Long drive shaft for the last axis of a robot wrist: 23 N m at peak, 2,755 rpm. It runs inside another turning tube of 20 mm bore.

Measure from the front face of the driving gear.

- The gear's socket reaches back 27 mm from there: involute, module 0.8, 17 teeth, 20 degrees pressure angle. Its bore is 12.6 mm, with a 0.4 mm chamfer at each end. The shaft must also hold the gear endways.
- At 195 and 949 mm the tube can take steady bearings, in seats of up to 21 mm.
- The far socket has the same spline. Its mouth is at 1,103 mm, and another shaft's end stands in it at 1,122 mm. It is pushed on blind when the wrist is fitted, and must be free to slide a little with heat.

Make 200 a year.

Whirling sets the diameter. Between the steady bearings 754 mm is free. A 15 mm bar, taken as pinned there, whirls near 3,200 rpm; a 12 mm bar would do so near 2,600, below working speed. A 15 mm bar also suits needle bearings of 21 mm outside, and is the full tip diameter of the spline, so it needs no steps.

The needles run straight on the shaft, so it is 100Cr6, induction-hardened, straightened and ground. A spline is hobbed on each end, with a relief 11.4 mm thick for the hob. There the peak torque gives about 85 MPa, counting the screw hole at the rear.

That end is 0.3 mm shorter than the gear's socket and has an M6 thread: a screw and washer pull the gear against the shaft's shoulder. The front end stops 1 mm short of the other shaft and is free to slide.

CAD program (CadQuery, mm):

```python
"""J6 shaft, along z. The driving gear's front face is at z = 40, and z rises toward the far socket."""

from math import acos, cos, degrees, pi, radians, sin, sqrt, tan
import cadquery as cq

PITCH = {6: 1}  # ISO 261
LEAD_IN = 0.4
SPLINE_PLAY = 0.12
# d, spline (module, teeth), start, rear, front, end; the spline is involute, centred on its flanks
# rear and front: the shoulders behind its two splines
SHAFTS = {"J6": (15, (0.8, 17), 13.3, 40, 1137, 1161)}
HOB, RELIEF_R = 42, 3.2  # each spline has a relief for the hob before its shoulder; on the long shafts this has round corners


def polar(radius, angle):
    return radius * cos(radians(angle)), radius * sin(radians(angle))


def tapped(level, size, length):
    """A tapped hole up from a level, drilled three pitches deeper than its thread."""
    r, core, depth = size / 2, (size - PITCH[size]) / 2, length + 3 * PITCH[size]
    return (
        cq.Workplane("XZ", origin=(0, 0, level))
        .polyline([(0, -1), (r, -1), (r, length), (core, length), (core, depth), (0, depth + 0.6 * core)])
        .close()
        .revolve(360, (0, 0), (0, 1))
    )


def gap_flank(module, teeth, backlash, heights):
    """(radius, angle from the middle of a gap) up one involute flank, 20 degrees pressure angle."""
    r, pressure = module * teeth / 2, radians(20)

    def angle(at):
        roll = acos(min(1, r * cos(pressure) / at))
        return (pi * module / 2 + backlash) / (2 * r) - tan(pressure) + pressure + tan(roll) - roll

    fillet_widths = {-1.25: 0.3, -0.95: 0.55}
    return [(r + k * module, min(angle(r + k * module), fillet_widths.get(k, 2) * module / (r + k * module)))
            for k in heights]


def spline_relief(spline, shoulder, tip, corner):
    """The relief's diameter, and the ends of its floor: by the shoulder, and by the teeth. A socket's lead-in seats in the round corner."""
    module, teeth = spline
    neck, way = round(module * (teeth - 2.5) - 0.2, 1), 1 if tip > shoulder else -1
    seat = corner * (sqrt(2) - 1) + (module * (teeth - 1.2) - neck) / 2 + LEAD_IN
    return neck, shoulder + way * seat, shoulder + way * (seat + round(sqrt(HOB * 2.25 * module)))


def cut_spline(body, spline, shoulder, tip, corner):
    """Cuts the relief and the gaps of a spline, with a tooth on +x."""
    module, teeth = spline
    neck, back, begin = spline_relief(spline, shoulder, tip, corner)
    r, low, high = neck / 2, min(back, begin), max(back, begin)
    rise = corner * (1 - sqrt(0.5))
    relief = (
        cq.Workplane("XZ")
        .moveTo(r, low)
        .threePointArc((r + rise, low - corner + rise), (r + corner, low - corner))
        .lineTo(r + 10, low - corner)
        .lineTo(r + 10, high + corner)
        .lineTo(r + corner, high + corner)
        .threePointArc((r + rise, high + corner - rise), (r, high))
        .close()
        .revolve(360, (0, 0), (0, 1))
    )
    body = body.cut(relief)

    flank = gap_flank(module, teeth, SPLINE_PLAY, (-1.25, -0.95, -0.6, 0.2, 1.1))
    a, b = ([polar(r, side * degrees(turn)) for r, turn in flank] for side in (1, -1))
    groove = (
        cq.Workplane("XY", origin=(0, 0, begin))
        .moveTo(*a[4])
        .threePointArc(a[3], a[2])
        .lineTo(*a[1])
        .lineTo(*a[0])
        .lineTo(*b[0])
        .lineTo(*b[1])
        .lineTo(*b[2])
        .threePointArc(b[3], b[4])
        .close()
        .extrude(tip - begin)
    )
    for k in range(teeth):
        body = body.cut(groove.rotate((0, 0, 0), (0, 0, 1), 360 * (k + 0.5) / teeth))
    return body


def drive_shaft(joint):
    d, spline, start, rear, front, end = SHAFTS[joint]
    shaft = (
        cq.Workplane("XY", origin=(0, 0, start))
        .circle(d / 2)
        .extrude(end - start)
        .edges("%CIRCLE")
        .chamfer(LEAD_IN)
        .cut(tapped(start, 6, 16))
    )
    shaft = cut_spline(shaft, spline, rear, start, RELIEF_R)
    return cut_spline(shaft, spline, front, end, RELIEF_R)


result = drive_shaft("J6")
```
